- Seat of a hand valve that shuts a vacuum oven's line, at 67 Pa on one side and atmosphere on the other.
- It sits in a steel pocket 14 mm across and 3.5 mm deep, whose floor has an 8 mm passage. The passage must stay fully open.
- A steel stem with a 60° cone closes on it, on the pocket's axis. When shut, the cone is 8 mm across at 2 mm above the pocket's floor.
- Closing force: 1.5 N·m at the knob on an M12 × 1.5 screw, with friction of 0.15 in the thread and none at the cone, gives at most about 1,250 N.
- It must seal round its outside too, and be renewable from the front through a 16 mm bore, with the valve body left in place.
- Near room temperature; mild solvent vapours.
- Two valves an oven, so 1,000 a year.

A soft ring seals against a turned steel cone without lapping, but it has to bear a firm hand on the knob. The seat is a matching 60° cone, opening from 8 to 9.7 mm over the top 1.5 mm. Seen along the axis its area is 24 mm², so 1,250 N gives 52 MPa. PTFE would flow under that. PEEK yields at roughly twice as much and withstands the solvents.

The outside is 14.08 mm, 0.08 mm larger than the pocket. This press fit holds the ring and seals round it. A 0.5 mm chamfer at the lower edge leads it in.

The ring is 3.5 mm high, flush with the top of its pocket. The plain 8 mm bore below the cone keeps the passage open. It also gives a tap something to bite on when a worn ring is drawn out.

It is turned from rod. Outside and cone are cut in one chucking, so the cone is true to the pocket and meets the stem all round.

The part in build123d (millimetres):

```python
"""Valve seat. A soft ring under the stem's cone; it is pressed in, and drawn with a tap to be renewed.

The pocket's floor is at z = -35, and the stem comes from +z.
"""

import math
from build123d import *

SEAT_D = 8
SEAT_Z = -33
SEAT_RING_D, SEAT_RING_Z, SEAT_GRIP, SEAT_ANGLE = 14, (-35, -31.5), 0.08, 30


def outline(*corners):
    """A face through corners (x, y) or (x, y, radius)."""
    with BuildSketch() as shape:
        Polygon(*[c[:2] for c in corners], align=None)
        for x, y, radius in (c for c in corners if len(c) > 2):
            fillet(shape.vertices().sort_by_distance((x, y, 0))[0], radius)
    return shape.sketch


def turned(*profile, mode=Mode.ADD):
    """Revolves a profile of (r, z) about the z axis."""
    revolve(Plane.XZ * outline(*profile), axis=Axis.Z, mode=mode)


(low, high), r, bore = SEAT_RING_Z, (SEAT_RING_D + SEAT_GRIP) / 2, SEAT_D / 2
with BuildPart() as part:
    turned((bore, low), (r - 0.5, low), (r, low + 0.5), (r, high), (bore + (high - SEAT_Z) * math.tan(math.radians(SEAT_ANGLE)), high), (bore, SEAT_Z))

result = part.part
```
